- Bearing at each end of the links that tie a grapple's two jaws together.
- Pressed into a 38 mm bore in a link 25.4 mm thick.
- The link works in a fork 29 mm wide.
- Pin: 29.88 mm across, hardened and ground, with a grease hole at the middle of the bush. Aim for 0.1 to 0.2 mm of play.
- An O-ring fits over each end of the bush, in a recess 1.4 mm deep in the link's face.
- Load: up to 72 kN, reversing, with slow rocking.
- Grit outside, hand greasing, 1,200 a year.

There is little length to work with. In a 29 mm fork the bush can be 28 mm long, with 0.5 mm free at each side. A 2 mm grease groove and the end chamfers leave 25 mm bearing, so 72 kN gives 72,000/(30 × 25) = 96 MPa. I don't want soft bronze hammered by a reversing load at that pressure, so the bush is case-hardened 16MnCr5.

The bush stands 1.3 mm out from each face of the link. Together with the recess, that gives the O-ring 2.7 mm of bush to sit on.

It is turned from tube, hardened, and then ground inside and out, because hardening distorts a 4 mm wall. The outside is 38.05 mm for the press fit. The bore is ground to 30.05 mm and closes to about 30.00 mm when pressed in, which leaves 0.12 mm of play. The groove is 1 mm deep and meets the pin's grease hole.

The model, in CadQuery:

```python
"""Link bush."""

import cadquery as cq

CHAMFER = 1
LINK_PIN_D = 30
LINK_BUSH_D, LINK_BUSH_L, LINK_BUSH_GRIP, LINK_BUSH_GROOVE = 38, 28, 0.05, (2, 1)
seat = LINK_BUSH_D
pin = LINK_PIN_D
length = LINK_BUSH_L
grip = LINK_BUSH_GRIP
groove = LINK_BUSH_GROOVE

inside = pin + grip
result = (
    cq.Workplane("XY")
    .circle((seat + grip) / 2)
    .circle(inside / 2)
    .extrude(length / 2, both=True)
    .edges("%CIRCLE")
    .chamfer(CHAMFER / 2)
    .cut(cq.Workplane("XY").cylinder(groove[0], inside / 2 + groove[1]))
)
```
